A fixed hollow column rises through a turning sensor head and holds a radar's zero direction. This part anchors the column's lower end to the floor of the base.

Requirements, measured from the floor's top face:
- Floor: aluminium, 13 mm thick, with a locating bore of 50 mm, 3 mm deep.
- Column: 34.96 mm across for its lowest 26 mm, then a shoulder to 38 mm. It ends level with the floor's top face.
- A key in the column, 8 mm wide and 18 long, is centred 13 mm up and stands 1.9 mm proud.
- Torque 12 N m either way; little weight but the column's own.
- The column must come back to the same angle after service.
- Electronics stand around it: stay inside a 90 mm circle.
- Dry, closed base, -30 to 55 °C. 60 a year.

The job is location more than strength, so this is a flanged bush turned from 6061 tube. The 35 mm column bore and the 49.9 mm pilot are cut in one chucking, which keeps the column central to the floor. The pilot is 2.5 mm long and can't bottom in the 3 mm recess.

The hub is 58 mm across and 26 mm high, so the column's shoulder rests on its top. A broached keyway sets the column's angle in the foot. At 12 N m the key presses with 690 N on about 19 mm² of straight flank, 36 MPa, which 6061 stands. Two M6 set screws, 120° either side of the keyway, push the column against the bore and take up the play.

The flange is 84 mm across and 8 mm thick, inside the 90 mm circle. Six M5 screws on 72 mm hold it, and their heads clear the hub by 2.7 mm. Nothing else sets the foot's angle on the floor: the 5.5 mm holes let it turn 0.4° either way, and it also fits 60° out. So leave it screwed down when the column is drawn for service; if it does come off, set the radar's zero again.

The part in OpenSCAD (millimetres):

```openscad
/* Column foot. */

$fn = 96;
eps = 0.01;

wide_fit = 0.1;         // play of a pilot, taken off the shaft, where it or its bore is large and milled
slip = 0.03;
edge = 0.5;
column_end = 35;

// a flat parallel key, DIN 6885-3; depth: in the shaft
key_width = 8;
key_height = 5;
key_depth = 3.1;

// screws on a circle
bolt_circle = 72;
bolt_count = 6;
bolt_start = 30;
bolt_clearance = 5.5;   // M5

foot_flange = 8;
foot_pilot = [50, 3];   // diameter, depth of its recess
foot_hub = [58, 26];    // diameter, z of its upper end
foot_screw_z = 17;
set_screw = 6;

bottom = 0.5 - foot_pilot[1];
top = foot_hub[1];

// (radius, z) round the turned piece, up its outside and down its inside, with the square edges broken
module half_section() {
    bore = column_end / 2;
    pilot = (foot_pilot[0] - wide_fit) / 2;
    flange = (bolt_circle + 12) / 2;
    hub = foot_hub[0] / 2;

    polygon([
        [pilot - edge, bottom], [pilot, bottom + edge],
        [pilot, 0],
        [flange - edge, 0], [flange, edge],
        [flange, foot_flange - edge], [flange - edge, foot_flange],
        [hub, foot_flange],
        [hub, top - edge], [hub - edge, top],
        [bore + edge, top], [bore, top - edge],
        [bore, bottom + edge], [bore + edge, bottom]
    ]);
}

module bolt_holes() {
    for (k = [0 : bolt_count - 1])
        rotate([0, 0, bolt_start + 360 * k / bolt_count])
            translate([bolt_circle / 2, 0, -eps])
                cylinder(d = bolt_clearance, h = foot_flange + 2 * eps);
}

module set_screw_holes() {
    wall = (foot_hub[0] - column_end) / 2;
    for (a = [-120, 120])
        rotate([0, 0, a])
            translate([column_end / 2 - 1, 0, foot_screw_z])
                rotate([0, 90, 0])
                    cylinder(d = set_screw, h = wall + 1 + eps);
}

module keyway() {
    width = key_width + slip;
    reach = column_end / 2 + key_height - key_depth + 0.3;  // from the axis
    translate([0, -width / 2, bottom - 1])
        cube([reach, width, top - bottom + 2]);
}

module column_foot() {
    difference() {
        rotate_extrude() half_section();
        bolt_holes();
        set_screw_holes();
        keyway();
    }
}

column_foot();
```
